Design the rear wing for a wooden toy racing car. It is there for looks, but a child will press on it: take 20 N down at its middle.

Use the centre line and the mid-plane of the wing as datum. Two upright struts, each 3 mm thick, stand 23.2 mm either side of the centre line. Each offers a sloping top edge 16 mm long, with a tenon 4 mm long in its middle and 3 mm high. These edges tilt the wing up toward the rear by 5°. The wing may reach 60 mm to either side, 15 mm ahead of the tenons and 20 mm behind them. It is pushed on by hand, without glue, and children handle its edges. Dry use; 20,000 pieces a year.

Pressed at its middle, the wing is a beam on two struts 46.4 mm apart. In 3 mm plywood with a 19.5 mm chord it bends at (20 x 46.4/4)/(19.5 x 3²/6) = 7.9 MPa, so the sheet needs no stiffener. It is laser-cut, which makes the curved outline free.

Two mortises, 2.95 by 3.8 mm, press on the struts' 4 mm tenons. They take up only a small part of the chord, and under a central load the beam's moment there is nil. The wing rests on the struts' shoulders, so the tenons only locate it.

The span is 97 mm. Both long edges are arcs that sweep back 3.5 mm toward the tips, for the look of a racing wing. The front corners have a 7 mm radius and the rear ones 2 mm, since fingers meet them. A press on one tip, 25 mm outside its strut, would try to lift the other joint, which holds by friction only.

The part in FreeCAD (millimetres):

```python
"""Spoiler."""

import FreeCAD as App
import Part
from FreeCAD import Vector

T = 3  # as gauged on each batch, 2.7 to 3.3: the mortises' width follows it, their length doesn't
SLOT = T - 0.05  # across the sheet
GRIP = 0.2  # a mortise is this much shorter than its tenon
SPOILER_HALF, SPOILER_FRONT, SPOILER_REAR, SPOILER_SWEEP, SPOILER_R = 48.5, 11, 8.5, 3.5, 7
STRUT_X = 23.2
STRUT_TENON = 4

front_y = SPOILER_SWEEP - SPOILER_FRONT  # the corners
rear_y = SPOILER_SWEEP + SPOILER_REAR
front_left = Vector(-SPOILER_HALF, front_y, -T / 2)
front_right = Vector(SPOILER_HALF, front_y, -T / 2)
rear_right = Vector(SPOILER_HALF, rear_y, -T / 2)
rear_left = Vector(-SPOILER_HALF, rear_y, -T / 2)

front = Part.Arc(front_left, Vector(0, -SPOILER_FRONT, -T / 2), front_right)
rear = Part.Arc(rear_right, Vector(0, SPOILER_REAR, -T / 2), rear_left)
face = Part.Face(Part.Wire([
    front.toShape(),
    Part.LineSegment(front_right, rear_right).toShape(),
    rear.toShape(),
    Part.LineSegment(rear_left, front_left).toShape(),
]))
spoiler = face.extrude(Vector(0, 0, T))

for y, radius in ((front_y, SPOILER_R), (rear_y, 2)):
    corners = [e for e in spoiler.Edges if abs(e.CenterOfMass.y - y) < 0.01]
    spoiler = spoiler.makeFillet(radius, corners)

length = STRUT_TENON - GRIP
for x in (-STRUT_X, STRUT_X):
    spoiler = spoiler.cut(Part.makeBox(SLOT, length, T + 2, Vector(x - SLOT / 2, -length / 2, -T / 2 - 1)))

result = spoiler
Part.show(result)
```
